Design the fixed piston of an SF6 puffer, with its support tube; 3,000 a year. Heights count from the upper face of its foot plate, which is 8 mm thick with a 44 mm hole.

- A cylinder of 68 mm bore slides 55 mm over the piston, on a guide ring 1.5 × 6 mm. Its deck comes down to 87.1 mm.
- Twenty fingers bring in 1250 A. Their heels, 4.8 mm high, rock at 46 mm on a 45 mm round. Their 3.2 × 4 mm nibs reach from 69 to 73 mm, on a 28 mm radius.
- The rod's bush needs a 19 mm seat, 16.5 mm long. Below it runs a 37.6 mm guide, from 48 mm down to 16.9 mm below the plate's upper face, and exhaust gas arrives there and must escape.
- A valve ring on top, 40.5 × 64.5 × 1 mm, lifts 2 mm to refill the cylinder. Another underneath, 21.5 × 35 mm, is held by 45 N and must open at 1.9 bar.
- A jammed rod loads it with 5,800 N.

Pillar, conductor and valve seat are one piece here, which avoids joints in the current path. It is CuCr1Zr, which keeps its hardness when hot. Turned from solid bar, most of it would become chips, so it starts as a hot-extruded cup.

The tube is 48 mm outside and 38 mm inside. In the fingers' groove 456 mm² remain. The spigot at its foot is narrower still, with 384 mm², for 3.3 A/mm² and 15 MPa in a jam. Eight 10 mm holes let the exhaust out.

The head is 67.4 mm across, so the guide ring touches the cylinder and the copper does not. Twenty 6 mm ports refill the cylinder and also locate the fingers' nibs. Relief needs 45 N / 0.19 MPa = 237 mm², which twelve 5 mm ports inside the tube provide.

A 40 mm boss guides the upper valve ring and holds its clip. It rises to 85.5 mm, 1.6 mm short of the deck, so little gas stays uncompressed.

A 43.96 mm spigot is beam-welded into the foot plate; silvering follows. It reaches 18 mm down, through the plate and beyond, so the guide never leaves its bore.

CAD program (CadQuery, mm):

```python
"""Piston. Support tube and head in one: refill ports outside the tube, relief ports inside it."""

import cadquery as cq

SIDE_PLAY = 0.2
FOOT_BORE = 44
WELD_GAP = 0.04
TUBE_D, PISTON_BORE, PISTON_TAIL = 48, 38, 18
PISTON_D, PISTON_L, PISTON_HEAD, PISTON_BOSS_D, PISTON_BOSS = 67.4, 79, 10, 40, 6.5
PISTON_ROOF = PISTON_L - PISTON_HEAD
PISTON_VENTS, PISTON_VENT_D = (10, 63), 10
RING_BORE = 64.9
RING_W = 6
RING_Z = 71
FLAP_T = 1
FLAP_LIFT = 2
REFILL_R = 28
REFILL_PORT_D = 6
RELIEF_PORTS = 12
RELIEF_PORT_R = 14
RELIEF_PORT_D = 5
BUSH_D = 19
BUSH_L = PISTON_HEAD + PISTON_BOSS
FINGERS = 20
ROCKER_D = 45
ROCKER_Z = 43.5
ROCKER_W = 5
PISTON_CLIP = (37.5, 45, 1.75)
CIRCLIP_PLAY = 0.1


def cylinder(diameter, height, z=0):
    return cq.Workplane("XY", origin=(0, 0, z)).circle(diameter / 2).extrude(height)


def ring(bore, outside, height, z=0):
    return cq.Workplane("XY", origin=(0, 0, z)).circle(outside / 2).circle(bore / 2).extrude(height)


def ports(radius, count, diameter):
    return (
        cq.Workplane("XY", origin=(0, 0, PISTON_ROOF))
        .polarArray(radius, 0, 360, count)
        .circle(diameter / 2)
        .extrude(BUSH_L)
    )


piston = (
    cylinder(PISTON_D, PISTON_HEAD, PISTON_ROOF)
    .faces(">Z").edges().chamfer(0.5)
    .union(cylinder(TUBE_D, PISTON_ROOF))
    .union(cylinder(FOOT_BORE - WELD_GAP, PISTON_TAIL, -PISTON_TAIL))
    .union(cylinder(PISTON_BOSS_D, PISTON_L + PISTON_BOSS))
    .cut(cylinder(PISTON_BORE, PISTON_TAIL + PISTON_ROOF, -PISTON_TAIL))
    .cut(cylinder(BUSH_D, BUSH_L, PISTON_ROOF))
    .cut(ring(ROCKER_D, TUBE_D, ROCKER_W, ROCKER_Z))
    .cut(ring(RING_BORE, PISTON_D, RING_W + SIDE_PLAY, RING_Z))
    .cut(ring(*PISTON_CLIP[:2], PISTON_CLIP[2] + CIRCLIP_PLAY, PISTON_L + FLAP_T + FLAP_LIFT))
    .cut(ports(REFILL_R, FINGERS, REFILL_PORT_D))
    .cut(ports(RELIEF_PORT_R, RELIEF_PORTS, RELIEF_PORT_D))
)

for z in PISTON_VENTS:
    vent = cq.Workplane("YZ", origin=(0, 0, z)).circle(PISTON_VENT_D / 2).extrude(TUBE_D, both=True)
    for turn in (45, -45):
        piston = piston.cut(vent.rotate((0, 0, 0), (0, 0, 1), turn))

result = piston
```
